- The soft end of a gripper finger, which touches the goods: cartons, bottles, bags.
- It sits on a 3 mm aluminium blade that stands 32 mm out of the finger. The blade is 22 mm wide at the finger and 10 mm at its nose, with 5.5 mm holes at 9 and 21 mm. Its face lies 1.5 mm behind the plane where two fingers meet.
- The finger's end is 27 mm high and reaches 19 mm back from that plane.
- Grip 50 N, 75 N at most. Two tips together must hold 4 kg for a moment.
- Small, flat things must be picked up too.
- Must not come off the blade in use. Dusty indoor air.
- 600 a year.

Two tips at 75 N hold 4 kg if friction is above 39 / 150 = 0.26. Silicone gives that on most packaging and doesn't mark it. I mould it straight over the blade in a two-part mould.

The silicone fills the blade's two holes and so locks itself on; it needn't rely on a bond alone. In front of the blade the skin is only 1.1 to 1.4 mm, so the grip stays firm. The last 18 mm, beyond the blade, are all silicone and give way.

The tip is 50 mm long. It starts at the finger's full 27 mm height and narrows to 7 × 5 mm, fine enough for small things.

At the root the gripping face stands back 0.4 mm from the plane; at the end it reaches it. Two tips therefore meet at their ends first, and a thin sheet is pinched there before the fingers bend open.

The part in build123d (millimetres):

```python
"""Finger tip."""

from build123d import *

TIP_TOE_IN = 0.4  # the tips meet at their ends first
TIP_LEN = 50
TIP_H = 27
TIP_T = 19
BLADE_T, BLADE_W, BLADE_TAIL, BLADE_NOSE, BLADE_SKIN, BLADE_SCREWS = 3, 22, 18, 32, 1.5, ((-10, -5.5), (-10, 5.5))
CUT = Mode.SUBTRACT
X, Y, Z = Vector(1, 0, 0), Vector(0, 1, 0), Vector(0, 0, 1)


def facing(way, at):
    """The plane at that x, y or z which looks along way; spots on it are (y, z), (x, z) or (x, y)."""
    axis = "xyz".index(way[1])
    normal = (X, Y, Z)[axis] * (1 if way[0] == "+" else -1)
    plane = Plane((X, Y, Z)[axis] * at, x_dir=Y if axis == 0 else X, z_dir=normal)
    plane.hand = round(plane.y_dir.dot(Y if axis == 2 else Z))
    return plane


def places(plane, spots):
    return [plane.location * Pos(u, v * getattr(plane, "hand", 1)) for u, v in spots]


def outline(*points):
    """A closed outline; a third number rounds that corner."""
    with BuildSketch() as sketch:
        Polygon(*[p[:2] for p in points], align=None)
        for radius in {p[2] for p in points if len(p) > 2}:
            fillet([sketch.vertices().sort_by_distance((*p[:2], 0))[0] for p in points if p[2:] == (radius,)], radius)
    return sketch.sketch


def oblong(u0, u1, v0, v1, radius=None):
    return outline(*[(u, v, radius) if radius else (u, v) for u, v in ((u0, v0), (u1, v0), (u1, v1), (u0, v1))])


def pad(sketch, axis, start, end, mode=Mode.ADD):
    """Extrudes a sketch drawn in (y, z), (x, z) or (x, y) along that axis."""
    plane, way = {"x": (Plane.YZ, X), "y": (Plane.XZ, Y), "z": (Plane.XY, Z)}[axis]
    extrude((plane * sketch).moved(Pos(way * min(start, end))), amount=abs(end - start), dir=way, mode=mode)


def holes(plane, spots, d, depth):
    with Locations(*places(plane, spots)):
        Cylinder(d / 2, depth, align=(Align.CENTER, Align.CENTER, Align.MAX), mode=CUT)


def make_tip_blade():
    """The origin lies at the finger's end."""
    half, outer = BLADE_W / 2, facing("+y", BLADE_SKIN + BLADE_T)
    with BuildPart() as blade:
        pad(outline((-BLADE_TAIL, -half), (0, -half), (BLADE_NOSE, -5, 3), (BLADE_NOSE, 5, 3), (0, half), (-BLADE_TAIL, half)), "y", BLADE_SKIN, BLADE_SKIN + BLADE_T)
        holes(outer, BLADE_SCREWS, 3, BLADE_T)
        holes(outer, [(9, 0), (21, 0)], 5.5, BLADE_T)  # the tip keys into these
    return blade.part


def tip_body():
    sections = ((0, TIP_TOE_IN, TIP_T, TIP_H, 2), (TIP_LEN - 4, 0, 8, 12, 2), (TIP_LEN, 0, 5, 7, 1.5))
    with BuildPart() as body:
        loft([Plane.YZ.offset(x) * oblong(y0, y1, -h / 2, h / 2, r) for x, y0, y1, h, r in sections], ruled=True)
    return body.part


with BuildPart() as tip:
    add(tip_body())
    add(make_tip_blade(), mode=CUT)

result = tip.part
```
